Under each rotor of a drone a hollow pod holds the motor's speed controller. We need the lid for its open underside. Datum: the rotor's axis, x outward.
- The pod's rim: a 35 mm radius round the axis, then straight flanks to x = -60, y = ±22, and on to a square tail at x = -68, y = ±15.
- M3 threads in the pod at (29.5, 0) and (-50, ±17.5).
- The controller, 42 x 28 mm and centred at x = -8, is carried by the lid on a 0.5 mm thermal pad. Its M3 threads, 5 mm deep, are at (-22, 0) and (6, 0).
- The controller gives off about 10 W, and the pod has no air flow inside. Outside is the rotor's downwash.
- A flat 50 mm lamp is stuck on underneath at x = -2, with a thin lead at (19, 0). It is 2 mm thick and has two 6.5 mm holes, at (-22, 0) and (6, 0), for the heads of the controller's screws.
- It must come off for service.

With no air inside the pod, the lid has to be the cooler. I make it a flat plate of 6061-T6, 2 mm thick: the controller is screwed down on its pad, and heat spreads sideways to where the downwash takes it. The lamp hides the middle, but about 37 cm² of bare metal remains round it. The temperature rise still has to be measured.

The outline follows the pod's rim exactly. Five 3.4 mm holes take the M3 screws, three into the pod and two into the controller. An M3 x 6 passes 2 mm of plate and 0.5 mm of pad and still holds 3.5 mm of thread. One 4 mm hole passes the lamp's lead.

Everything is in one plane, so it is laser-cut, deburred and anodised. Three screws take lid, controller and lamp off together.

CAD program (CadQuery, mm):

```python
"""Pod cover."""

import math
import cadquery as cq

CLEAR = {2.5: 2.9, 3: 3.4, 4: 4.5, 5: 5.5}
PLATE_T = 2
POD_R = 35
POD_TAIL, POD_TAIL_W, POD_HIP = -68, 30, (-60, 22)
COVER_SCREWS = [(29.5, 0), (-50, 17.5), (-50, -17.5)]
ESC_SCREWS = [(-22, 0), (6, 0)]
LAMP_WAY = (19, 0)
LAMP_WAY_D = 4


def polar(r, angle):
    return (r * math.cos(math.radians(angle)), r * math.sin(math.radians(angle)))


def pod_outline():
    hip = math.degrees(math.atan2(POD_HIP[1], POD_HIP[0]) - math.acos(POD_R / math.hypot(*POD_HIP)))
    touch = polar(POD_R, hip)
    return (
        cq.Workplane("XY")
        .moveTo(touch[0], -touch[1])
        .threePointArc((POD_R, 0), touch)
        .lineTo(*POD_HIP)
        .lineTo(POD_TAIL, POD_TAIL_W / 2)
        .lineTo(POD_TAIL, -POD_TAIL_W / 2)
        .lineTo(POD_HIP[0], -POD_HIP[1])
        .close()
    )


outline = pod_outline()
cover = (
    outline.extrude(PLATE_T)
    .faces(">Z")
    .workplane(origin=(0, 0, 0))
    .pushPoints(COVER_SCREWS + ESC_SCREWS)
    .hole(CLEAR[3])
    .pushPoints([LAMP_WAY])
    .hole(LAMP_WAY_D)
)

result = cover
```
